Sixteen indicator lamps and seven touch keys share one circuit board behind a translucent panel. This part keeps each lamp's light to its own mark.
- Datum: middle of the board's front face, x right, y up, mm. The panel's back is 7.5 in front of the board.
- It passes through a housing window 40.8 x 274.8, centred on the datum, with its top right corner cut off by 5.2.
- Lamps at x −8.5, in rows 6.5 apart along y: two centred at y 116, five at 80, five at 42, and one each at −22, −56, −90 and −124.
- Foam key pads, 13 x 13, at x 10.5 and the same seven heights, run from board to panel and must stay free.
- Board and panel hold it; no load.
- Indoors, dry side of the panel.
- 100,000 a year.

It needs to be white, opaque enough to part neighbouring lamps, and cheap. White ABS, moulded and left uncoated, does that.

The part is 7.3 mm deep, so it lies between board and panel with 0.2 mm of play and needs no fastening. A 2 mm front plate, 40 x 274 mm, has a 1.5 mm skirt that stands on the board.

Each lamp has a cell open at both ends, 12 x 5 mm at the panel and narrowing by 5 degrees a side toward the board. The slope throws light forward and lets the mould's pins draw out. At a 6.5 mm pitch, 1.5 mm of wall remains between cells at the front, and more at the back.

Seven openings of 14 x 14 mm leave 0.5 mm round each key pad. One corner is cut off by 5 mm to match the window, so that it goes in only one way.

The part in CadQuery (millimetres):

```python
"""Reflector. The origin is the middle of its front face, 7.3 in front of the brief's datum; z points to the panel.

BOARD_Z alone is measured from the panel's front.
"""

import cadquery as cq

THIN = 2
DRAFT = 1
PLAY = 0.2
FASCIA_T = 2
KEYS = {116: 2, 80: 5, 42: 5, -22: 1, -56: 1, -90: 1, -124: 1}  # each key's y, and its number of lamps
BOARD_Z = -9.5
KEY_X = 10.5
PAD = 13
PAD_R = 1.5
LAMP_X, LAMP_PITCH, CELL_W, CELL_WALL, CELL_DRAFT = -8.5, 6.5, 12, 1.5, 5
LAMPS = [(LAMP_X, y + LAMP_PITCH * (k - (n - 1) / 2)) for y, n in KEYS.items() for k in range(n)]
REFLECTOR_W, REFLECTOR_H, REFLECTOR_KEY = 40, 274, 5
REFLECTOR_T = -BOARD_Z - FASCIA_T - PLAY


def reflector_outline(grow):
    x, y = REFLECTOR_W / 2, REFLECTOR_H / 2
    corners = [
        cq.Vector(-x, -y),
        cq.Vector(x, -y),
        cq.Vector(x, y - REFLECTOR_KEY),  # it goes in one way only
        cq.Vector(x - REFLECTOR_KEY, y),
        cq.Vector(-x, y),
    ]
    face = cq.Face.makeFromWires(cq.Wire.makePolygon(corners, close=True))
    outline = face.fillet2D(2.5, face.Vertices()).outerWire()
    if grow:
        outline = outline.offset2D(grow)[0]
    return cq.Workplane("XY").add(outline).toPending()


reflector = reflector_outline(0).extrude(-REFLECTOR_T, taper=DRAFT)
cavity = reflector_outline(-CELL_WALL).extrude(-REFLECTOR_T, taper=-DRAFT)
reflector = reflector.cut(cavity.translate((0, 0, -THIN)))

for y, lamps in KEYS.items():
    block = (
        cq.Workplane("XY")
        .center(LAMP_X, y)
        .rect(CELL_W + 2 * CELL_WALL, lamps * LAMP_PITCH + CELL_WALL)
        .extrude(-REFLECTOR_T, taper=CELL_DRAFT)
    )
    reflector = reflector.union(block)

cells = (
    cq.Workplane("XY")
    .pushPoints(LAMPS)
    .rect(CELL_W, LAMP_PITCH - CELL_WALL)
    .extrude(-REFLECTOR_T, taper=CELL_DRAFT)
)
reflector = reflector.cut(cells)

pads = (
    cq.Sketch()
    .push([(KEY_X, y) for y in KEYS])
    .rect(PAD + 1, PAD + 1)
    .reset()
    .vertices()
    .fillet(PAD_R)
    .reset()
)
reflector = reflector.cut(cq.Workplane("XY").placeSketch(pads).extrude(-THIN, taper=-DRAFT))

result = reflector
```
